On each upright of a flying dolly's frame sits a pivot that carries half of what hangs there. It must slide along the upright for balancing and then hold fast. You are designing the outer half of that clamp.

The upright is a 40 × 40 mm tube with 2 mm walls. A plate with the pivot lies on its inner face. Measured from the pivot's axis, across and up, the plate has M5 threads at (±28, 22) and (±28, −42), 11 mm deep. The plate's edges are at 30 mm up and 50 mm down. Beyond the tube's outer face there is 50 mm of room. On one of the uprights a lock's knob, 21 mm across, stands beside the tube with its middle at (44, −25).

The clamp must hold 210 N along the tube and 7.5 N m about the pivot's axis, in rain, without marking the tube. Count on 24 a year.

Friction has to hold, so the screws' force must go into the tube and not into a hard stop. I mill a channel 39 mm deep for the 40 mm tube: 1 mm stays open at the plate and the cap always bears on the tube. Four M5 screws at 3 kN each press with 12 kN, and at a friction of 0.15 the plate's face alone holds 1.8 kN against the 210 N. I don't count the cap's face: only the screws tie the cap to the plate, and they have play in their holes.

The channel is 40.4 mm wide, so it slides freely when loose and still keeps the clamp square. It is 80 mm long, like the plate, which spreads the pressure on the thin walls. The back is 10 mm thick.

The screws need ears 70 mm across, but only at the ends. Between them I cut the width to 50 mm, which leaves 4.8 mm legs, saves weight and makes room for the knob: that reaches in to 33.5 mm from the middle, and clears the nearest ear by 2.2 mm. Counterbores 4 mm deep take most of the screw heads. 6061, anodised.

The part in build123d (millimetres):

```python
"""Clamp cap."""

import math
from build123d import *

TUBE = 40
CLAMP_TOP, CLAMP_BOTTOM, CLAMP_WIDTH, CLAMP_EARS, CLAMP_EAR = 30, -50, 50, 70, 16
CLAMP_BACK = 10
CLAMP_GAP = 1
CLAMP_SCREWS = [(x, y) for x in (-28, 28) for y in (CLAMP_TOP - CLAMP_EAR / 2, CLAMP_BOTTOM + CLAMP_EAR / 2)]
CLEAR = {2: 2.4, 2.5: 2.9, 3: 3.4, 4: 4.5, 5: 5.5, 8: 9}
X, Y, Z = Vector(1, 0, 0), Vector(0, 1, 0), Vector(0, 0, 1)
UP, DOWN = (Align.CENTER, Align.CENTER, Align.MIN), (Align.CENTER, Align.CENTER, Align.MAX)
BOTH = (-1, 1)


def spot(x, y, z, axis=Z, across=None):
    """A place whose z points along axis and whose x points across."""
    return Plane((x, y, z), across or (Y if abs(axis.X) > 0.5 else X), axis).location


def on(points, z, axis=Z):
    return [spot(x, y, z, axis) for x, y in points]


def drill(places, d, depth, point=False):
    """Holes that go in against each place's z."""
    with Locations(*places):
        Cylinder(d / 2, depth, align=DOWN, mode=Mode.SUBTRACT)
        if point:
            with Locations((0, 0, -depth)):
                Cone(0, d / 2, d / 2 / math.tan(math.radians(59)), align=DOWN, mode=Mode.SUBTRACT)


def clamp_outline():
    with BuildSketch() as outline:
        with Locations((0, (CLAMP_TOP + CLAMP_BOTTOM) / 2)):
            RectangleRounded(CLAMP_EARS, CLAMP_TOP - CLAMP_BOTTOM, 2)
            with Locations(*[(s * (CLAMP_WIDTH / 2 + 10), 0) for s in BOTH]):
                RectangleRounded(20, CLAMP_TOP - CLAMP_BOTTOM - 2 * CLAMP_EAR, 5.5, mode=Mode.SUBTRACT)
    return outline.sketch


depth = TUBE - CLAMP_GAP
with BuildPart() as cap:
    extrude(clamp_outline(), depth + CLAMP_BACK)
    Box(TUBE + 0.4, 4 * CLAMP_EARS, depth, align=UP, mode=Mode.SUBTRACT)
    drill(on(CLAMP_SCREWS, depth + CLAMP_BACK), CLEAR[5], depth + CLAMP_BACK)
    drill(on(CLAMP_SCREWS, depth + CLAMP_BACK), 10, 4)

result = cap.part
```
